We need a seal for the front of a drone's body shell, where canopy and lower shell meet. It keeps spray mist and dust off the electronics.

The joint is flat. Both shells have a 2.5 mm wall there, and screws close them to a gap of 0.7 mm. Seen from above, with the origin at the aircraft's centre and the nose at -x, the outer edge is a uniform quadratic B-spline, clamped at the nose and symmetric about y = 0. Its control points are (-208, 0), (-208, 24), (-197, 56), (-176, 70), (-155, 78.3), (-140, 93.3) and (-97, 136.3).

At each end the joint is interrupted by a rubber ring round an arm, centred on the diagonal at 45 degrees to x. The ring holds the shells' wall in a groove 3.4 mm wide, whose floor is 47.4 mm across, between two lips 52 mm across. The seal should run right up to both rings. The canopy comes off for service, so the seal must stay on the lower shell. 400 a year.

The seal has to fill a 0.7 mm gap without holding the shells apart, so it must be soft. I take 1 mm closed-cell foam sheet: closing the screws squeezes it by 0.3 mm, or 30%. Open-cell foam would let the mist soak through at that squeeze.

A flat strip with a curved outline is a die-cutting job. One steel-rule die cuts it in a stroke, and it needs no draft or wall rules.

The outer edge follows the shell's rim. The strip is 3.5 mm wide, 1 mm more than the wall, and the extra lies inside. Except at its ends, it still covers the whole wall if it is glued 1 mm too far out.

The ends are cut parallel to the arms, 24 mm from each arm's axis. The rings' lips reach 26 mm. Ends that just cleared them, at 26.2 mm, would leave a slit of 0.2 by 0.7 mm open into the shell at each end. At 24 mm the lips cover the last 2 mm of the strip, and 0.3 mm is left to the groove's floor. But the groove is 3.4 mm wide and the strip 3.5 mm, so the lips would catch its full width. The last 3 mm at each end are therefore cut back from the inside to the wall's 2.5 mm, and must be glued flush with the wall's outer face. Then the foam isn't pushed up into a fold when the rings are seated. Glue holds it to the lower shell.

The model, in build123d:

```python
"""Nose gasket."""

import math
from functools import cache
from build123d import *

WHEELBASE = 1380
FACE_R, TAIL_X = {"front": 165, "rear": 177}, 198
FF, FR = FACE_R["front"] * math.sqrt(2), FACE_R["rear"] * math.sqrt(2)
SHELL_ROWS = [(-208, 0, 476, -88, 0, 452, -152, 0), (-208, 24, 476, -88, 16, 452, -152, 22), (-197, 56, 477, -88, 34, 450, -152, 50), (-176, 70, 484, -87, 43, 443, -151, 66),
              (-155, FF - 155, 502, -86, 50, 434, -146, 76), (-140, FF - 140, 501, -84, 54, 433, -135, 90), (-97, FF - 97, 497, -76, 57, 433, -93, 132), (-82, FF - 82, 495, -66, 59, 433, -80, 145),
              (-68, 151, 495, -54, 61, 434, -67, 144), (-38, 131, 497, -28, 65, 436, -37, 121), (8, 121, 498, 14, 73, 437, 8, 110), (52, 133, 498, 56, 81, 436, 52, 123), (86, 157, 497, 92, 88, 434, 85, 149),
              (96, FR - 96, 499, 114, 91, 433, 94, 148), (108, FR - 108, 501, 128, 92, 433, 104, 138), (150, FR - 150, 503, 141, 90, 433, 146, 96), (168, FR - 168, 503, 158, 74, 433, 164, 78),
              (TAIL_X, 67, 501, 184, 58, 433, 192, 63), (TAIL_X, 52, 501, 187, 44, 433, 192, 49), (TAIL_X, 0, 501, 187, 0, 433, 192, 0)]
SHELL_WALL, DAMPER_D = 2.5, 52
GASKET_T, GASKET_W = 1, 3.5
GASKET_TUCK, GASKET_EASE = 2, 1  # the ends reach in between the rings' lips, and are narrowed from a little outside them


def spline_ring(half):
    """A closed outline, symmetric about y = 0, from the control points of one side."""
    knots = [0, 0, *range(len(half) - 1), len(half) - 2, len(half) - 2]
    return Wire([Edge.make_bspline(side, knots, 2) for side in (half, [Vector(p.X, -p.Y, p.Z) for p in reversed(half)])])


def inside(rings, wall, top):
    """The rings one wall further in. top is the outward normal of the last ring's face; the first ring stays at its height."""
    def facet(i, j):
        if i == len(rings) - 1:
            return top
        k = min(max(j, 0), len(rings[0]) - 2)
        n = (rings[i + 1][k + 1] - rings[i][k]).cross(rings[i + 1][k] - rings[i][k + 1]).normalized() * math.copysign(1, -top.Z)
        return n if k == j else Vector(n.X, -n.Y, n.Z)

    def moved(i, j):
        normals = [facet(a, b) for a in (max(i - 1, 0), i) for b in (j - 1, j)]
        mean = sum(normals, Vector()) / 4
        step = mean * (wall / mean.dot(mean))
        if i == len(rings) - 1:
            step += top * (wall - step.dot(top))
        return rings[i][j] - (Vector(step.X, step.Y, 0) if i == 0 else step)

    return [[moved(i, j) for j in range(len(rings[0]))] for i in range(len(rings))]


@cache
def gasket_outlines():
    """The rim between the damper rings: nose, side and tail."""
    rim = Face(spline_ring([Vector(x, y) for x, y, *_ in SHELL_ROWS]))
    flat = [[Vector(x, y, z) for x, y, *_ in SHELL_ROWS] for z in (0, 10, 20)]
    with BuildSketch() as s:
        add(rim)
        add(Face(spline_ring(inside(flat, GASKET_W, Vector(0, 0, 1))[0])), mode=Mode.SUBTRACT)
        for angle in (45, 135):
            Rectangle(WHEELBASE, DAMPER_D - 2 * GASKET_TUCK, rotation=angle, mode=Mode.SUBTRACT)
        # cut back from the inside to the wall's thickness, the ends fit the rings' grooves
        for angle, face in ((45, "rear"), (135, "front"), (225, "front"), (315, "rear")):
            Rectangle(FACE_R[face] - SHELL_WALL, DAMPER_D + 2 * GASKET_EASE, rotation=angle, align=(Align.MIN, Align.CENTER), mode=Mode.SUBTRACT)
    faces = s.faces()
    return {"nose": faces.sort_by(Axis.X)[0], "side": faces.sort_by(Axis.Y)[-1], "tail": faces.sort_by(Axis.X)[-1]}


where = "nose"

with BuildPart() as p:
    extrude(gasket_outlines()[where], GASKET_T, dir=(0, 0, 1))

result = p.part
```
